- The front lamp's window on the left cheek of a warehouse robot: it spreads the light of six LEDs and closes the opening. 200 a year.
- Datum: the middle of the LED board, x outward along the cheek, z = 0 on the inner face of the 2 mm steel skin.
- Opening in the skin: four sides with corners at (-71, 16), (-36, -23), (48, -23) and (68, 25), rounded 4 mm.
- LED board: 184 x 40 mm, 1.6 mm thick, fixed behind the lens by M3 x 8 screws at x = ±85. Its parts stand up to 5 mm tall within 120 x 25 mm.
- The lens should stand slightly proud of the skin, and no screw may show outside.
- It gets knocked by stillages and trolleys, and wiped with cleaners.

Knocks rule out acrylic, which cracks, so the lens is polycarbonate, in opal so that single LEDs don't show as dots. Its weak spot is the cleaner: solvents, ammonia and strong alkalis craze polycarbonate, most of all where milling or a screw has left it stressed. The robot's manual must therefore allow only neutral soap and water on the lamps. Two hundred a year don't pay for a mould; it is milled from sheet.

It has two steps. The front follows the opening 0.5 mm smaller all round, passes through the 2 mm skin and stands 0.5 mm proud. Behind it lies a flange, 190 x 58 x 8 mm, larger than the opening on every side. It is bonded to the skin's inner face, so no fastening shows in front.

The flange also carries the LED board. Two tapped M3 holes at x = ±85, outside the opening and hidden by the skin, take the M3 screws; 6.4 mm of each bites into the plastic. A pocket in the back, 130 x 30 mm and 6 mm deep, clears the LEDs and leaves 4.5 mm of opal in front of them.

The part in OpenSCAD (millimetres):

```openscad
// Left lens.

$fn = 96;
eps = 0.01;

SKIN_T = 2;
LAMP = [[66, 245], [101, 206], [185, 206], [205, 254]];  // the opening's corners: along the cheek from its edge at the flat middle of the robot's nose, and height over the floor
LAMP_R = 4;
LAMP_AT = [137, 229];
LAMP_SCREWS = 170;
LENS_FLANGE = [190, 58, 8];
LENS_PROUD = 0.5;
LENS_PLAY = 0.5;
LENS_POCKET = [130, 30, 6];
SIDES = [1, -1];  // left, right

LAMP_HOLES = [for (side = SIDES) [side * LAMP_SCREWS / 2, 0]];

// Holes along z, right through the piece.
module through(points, d) {
    for (p = points)
        translate(p)
            cylinder(d = d, h = 1000, center = true);
}

// The lamp's window about the middle of its board.
module lamp_outline(grow = 0) {
    offset(r = LAMP_R + grow)
        offset(delta = -LAMP_R)
            polygon([for (p = LAMP) p - LAMP_AT]);
}

module rounded_rectangle(x, y, r) {
    offset(r = r)
        square([x - 2 * r, y - 2 * r], center = true);
}

difference() {
    union() {
        translate([0, 0, -LENS_FLANGE[2]])
            linear_extrude(LENS_FLANGE[2])
                rounded_rectangle(LENS_FLANGE[0], LENS_FLANGE[1], 6);
        translate([0, 0, -eps])
            linear_extrude(SKIN_T + LENS_PROUD + eps)
                lamp_outline(-LENS_PLAY);
    }

    // room for the LEDs
    translate([0, 0, -LENS_FLANGE[2] - eps])
        linear_extrude(LENS_POCKET[2] + eps)
            rounded_rectangle(LENS_POCKET[0], LENS_POCKET[1], 6);

    through(LAMP_HOLES, 3);
}
```
